This is the fixed half of the fold in a cargo drone's arm. Take x outward along the arm, y toward the folding side, z up. A 55 mm tube comes in from the frame and ends at x = -75, cross-pinned at x = -88. The moving half is 68 mm high over its bushes, has its back at y = -33, and turns on a vertical 12 mm pin at x = 0, y = 44; folded, it stops against a wall at x = -13.5. A latch bolts to the end face at x = 47: M6 at (y, z) = (-39, -27) and (10, -39.5), lever pivot at (-40, 13). A 6.5 mm Hall switch in the same face, at (-24, 39.3), senses the closed lever; its lead runs back to the cable way. An M16 plunger underneath, at x = 26.5, y = 58, holds the folded arm. Cables follow the x axis in a rubber insert for a 50 mm bore. Thrust of 1,270 N acts at x = 715. Two arms of each aircraft fold left and two right; 800 forks a year.

Thrust bends the joint with 908 N m. If the pin takes it alone, each ear bears 11.5 kN on 12 × 10.9 mm, or 88 MPa, which suits 7075. The fork is milled from solid, with a channel 68.2 mm high that leaves the bushes 0.2 mm of play.

Left and right folds would mean two parts. Instead the latch threads, pivot holes, switch holes and plunger holes are repeated above and below the arm's axis, so the fork turned over serves the other hand.

A sleeve 61 mm outside takes the tube in a seat 90 mm deep, bored to 55.4 mm for glue. It flares into the channel, whose web stops the folded arm and has the 50 mm cable way. The ears reach out to y = 73 to surround the plunger.

An M8 set screw in the back wall takes up the latch's play. Pockets thin that wall to 5.5 mm and the ears to 5.9 mm, away from pin and screws.

CAD program (FreeCAD, mm):

```python
"""Hinge fork. Inner half of the fold: a sleeve on the stub that flares into a channel, open toward +y. Turned over, it serves the other hand."""

import math
import FreeCAD as App
import Part
from FreeCAD import Vector

TUBE_SEAT = 55.4
LEAD_IN = 0.8
FORK_BACK, FORK_HALF, FORK_IN, FORK_OUT, FORK_GAP = -47, 45, -55, 47, 68.2
FORK_CONE, FORK_SLEEVE, FORK_FLOOR, FORK_PIN_X, FORK_WEB = -130, -165, -75, -88, -13.5
FORK_POCKETS, FORK_SIDES, FORK_WAY = (29, 40), (-39, -29, 29), 50    # floors of its pockets above and below and in its sides; cable way
PIN_Y, PIN_D, EAR = 44, 12, 16
TONGUE = 33
PIVOT = (-40, 13)
STOP_X, STOP_PLAY = 34, 0.5     # a set screw in the fork's back wall pushes the collar into the lever's hook, until no play is left
SEAT_SCREWS = ((-39, -27), (10, -39.5))
PIVOT_SUNK = 3.8
SENSOR_AT = (-24, 39.3)
SENSOR_D = 6.5
LEAD_X, LEAD_POCKET, LEAD_POCKET_AT = 27.5, (18, 5), 22     # way of its lead: down through the ear, and past the tongue into the web
FOLD_THREAD = 16
FOLD_CATCH = (30, 28)
FOLD_EAR = 73
WAY_EDGE = 3                    # chamfer at the mouth of the cable way, where the cables bend as the arm folds
THREAD = {3: (0.5, 2.5, 3.4), 4: (0.7, 3.3, 4.5), 5: (0.8, 4.2, 5.5), 6: (1, 5, 6.6), 8: (1.25, 6.8, 9), 10: (1, 9, 11), 12: (1.75, 10.2, 13.5), 16: (1.5, 14.5, 17.5)}
X, Y, Z = Vector(1, 0, 0), Vector(0, 1, 0), Vector(0, 0, 1)
BOTH = (-1, 1)


def polar(r, angle):
    return r * math.cos(math.radians(angle)), r * math.sin(math.radians(angle))


def holes(places, d, depth):
    """Drills at places (point, normal): the normal points out of the metal."""
    return [Part.makeCylinder(d / 2, depth, point, normal * -1) for point, normal in places]


def tapped(places, d, depth):
    """Blind threads, drilled two pitches deeper."""
    return holes(places, d, depth) + holes(places, THREAD[d][1], depth + 2 * THREAD[d][0])


def mouth(place, d, size):
    point, normal = place
    return [Part.makeCone(d / 2 + size, d / 2, size, point, normal * -1)]


def tube_seat(place, depth):
    """The bonded seat of an arm tube, with its lead-in."""
    return holes([place], TUBE_SEAT, depth) + mouth(place, TUBE_SEAT, LEAD_IN)


def outline(points, origin=Vector(0, 0, 0), u=X, v=Y):
    """A face through corners (x, y) or (x, y, radius), with x along u and y along v."""
    corners = [origin + u * p[0] + v * p[1] for p in points]
    turns = []
    for i, p in enumerate(points):
        corner = corners[i]
        if len(p) == 2:
            turns.append((corner, None, corner))
            continue
        a = (corners[i - 1] - corner).normalize()
        b = (corners[(i + 1) % len(corners)] - corner).normalize()
        half = a.getAngle(b) / 2
        trim = p[2] / math.tan(half)
        middle = corner + (a + b).normalize() * (p[2] / math.sin(half) - p[2])
        turns.append((corner + a * trim, middle, corner + b * trim))
    edges = []
    for i, (start, middle, end) in enumerate(turns):
        edges.append(Part.LineSegment(turns[i - 1][2], start).toShape())
        if middle is not None:
            edges.append(Part.Arc(start, middle, end).toShape())
    return Part.Face(Part.Wire(edges))


def rectangle(x0, x1, y0, y1, radius, origin=Vector(0, 0, 0), u=X, v=Y):
    return outline([(x0, y0, radius), (x1, y0, radius), (x1, y1, radius), (x0, y1, radius)], origin, u, v)


def block(x0, x1, y0, y1, z0, z1, radius):
    return rectangle(x0, x1, y0, y1, radius, Z * min(z0, z1)).extrude(Z * abs(z1 - z0))


FORK_TAPS = [(Vector(FORK_OUT, y, z * way), X) for y, z in SEAT_SCREWS for way in BOTH]
FORK_PIVOTS = [(Vector(FORK_OUT, PIVOT[0], PIVOT[1] * way), X) for way in BOTH]
FOLD_STOP = Vector(*polar(*FOLD_CATCH), 0)
FORK_CATCHES = [(FOLD_STOP + Vector(0, PIN_Y, way * FORK_HALF), Z * way) for way in BOTH]
FORK_LEADS = [(Vector(LEAD_X, SENSOR_AT[0], way * FORK_HALF), Z * way) for way in BOTH]
FORK_EAR, FORK_BEVEL = FORK_HALF - FORK_GAP / 2, 14
FORK_NECK = [(30.5, FORK_SLEEVE), (30.5, FORK_CONE), (40, FORK_IN)]

lump = PIN_Y + EAR
fork = outline([(FORK_IN, FORK_BACK), (FORK_OUT, FORK_BACK), (FORK_OUT, 52), (40, FOLD_EAR, 14), (13, FOLD_EAR, 14), (-2, lump, 14),
                (-42, lump, 10), (FORK_IN, 42)], Z * -FORK_HALF).extrude(Z * (2 * FORK_HALF))
fork = fork.makeChamfer(4, [e for e in fork.Edges if abs(e.CenterOfMass.z) > FORK_HALF - 0.01 and e.CenterOfMass.y > 40])
for way in BOTH:
    bevel = outline([(FORK_BACK, way * (FORK_HALF - FORK_BEVEL)), (FORK_BACK + FORK_BEVEL, way * FORK_HALF), (FORK_BACK, way * FORK_HALF)], X * -60, Y, Z)
    fork = fork.cut(bevel.extrude(X * 120))

(r0, x0), (r1, x1), (r2, x2) = FORK_NECK
fork = fork.fuse(Part.makeCone(r1, r2, x2 - x1, X * x1, X))
fork = fork.fuse(Part.makeCylinder(r0, x1 - x0, X * x0, X)).removeSplitter()

gap, back = FORK_GAP / 2, -TONGUE - STOP_PLAY
cuts = [outline([(back, -gap, 8.5), (FOLD_EAR, -gap), (FOLD_EAR, gap), (back, gap, 8.5)], X * FORK_WEB, Y, Z).extrude(X * 70)]
for way in BOTH:
    cuts.append(block(-50, -20, -28, 48, way * FORK_POCKETS[0], way * FORK_HALF, 6.5))
    cuts.append(block(-12, 24, -26, 28, way * FORK_POCKETS[1], way * FORK_HALF, 6.5))
cuts.append(rectangle(-50, 24, -24, 24, 8, Y * FORK_SIDES[0], X, Z).extrude(Y * -20))
cuts.append(rectangle(-50, -20, -24, 24, 8, Y * FORK_SIDES[1], X, Z).extrude(Y * -20))
cuts.append(rectangle(-50, -19, -25, 25, 8, Y * FORK_SIDES[2], X, Z).extrude(Y * 40))
cuts += tube_seat((Vector(FORK_SLEEVE, 0, 0), X * -1), FORK_FLOOR - FORK_SLEEVE)
cuts += holes([(Vector(FORK_WEB, 0, 0), X)], FORK_WAY, 70)
cuts += mouth((Vector(FORK_WEB, 0, 0), X), FORK_WAY, WAY_EDGE)
cuts += holes([(Vector(FORK_OUT, SENSOR_AT[0], way * SENSOR_AT[1]), X) for way in BOTH], SENSOR_D + 0.1, FORK_OUT - LEAD_X)
cuts += holes(FORK_LEADS, 5, FORK_EAR + 0.5)
cuts += holes([(Vector(FORK_WEB, -LEAD_POCKET_AT, way * LEAD_POCKET_AT), X) for way in BOTH], *LEAD_POCKET)
cuts += holes(FORK_CATCHES, FOLD_THREAD, FORK_EAR)
cuts += holes([(Vector(STOP_X, FORK_BACK, 0), Y * -1)], 8, back - FORK_BACK)
cuts += holes([(Vector(0, PIN_Y, FORK_HALF), Z)], PIN_D, 2 * FORK_HALF)
cuts += holes([(Vector(FORK_PIN_X, 0, FORK_HALF), Z)], 6, 2 * FORK_HALF)
cuts += tapped(FORK_TAPS, 6, 11)
cuts += holes(FORK_PIVOTS, 8, PIVOT_SUNK)
cuts += tapped(FORK_PIVOTS, 6, PIVOT_SUNK + 13)
for tool in cuts:
    fork = fork.cut(tool)

result = fork.removeSplitter()
Part.show(result)
```
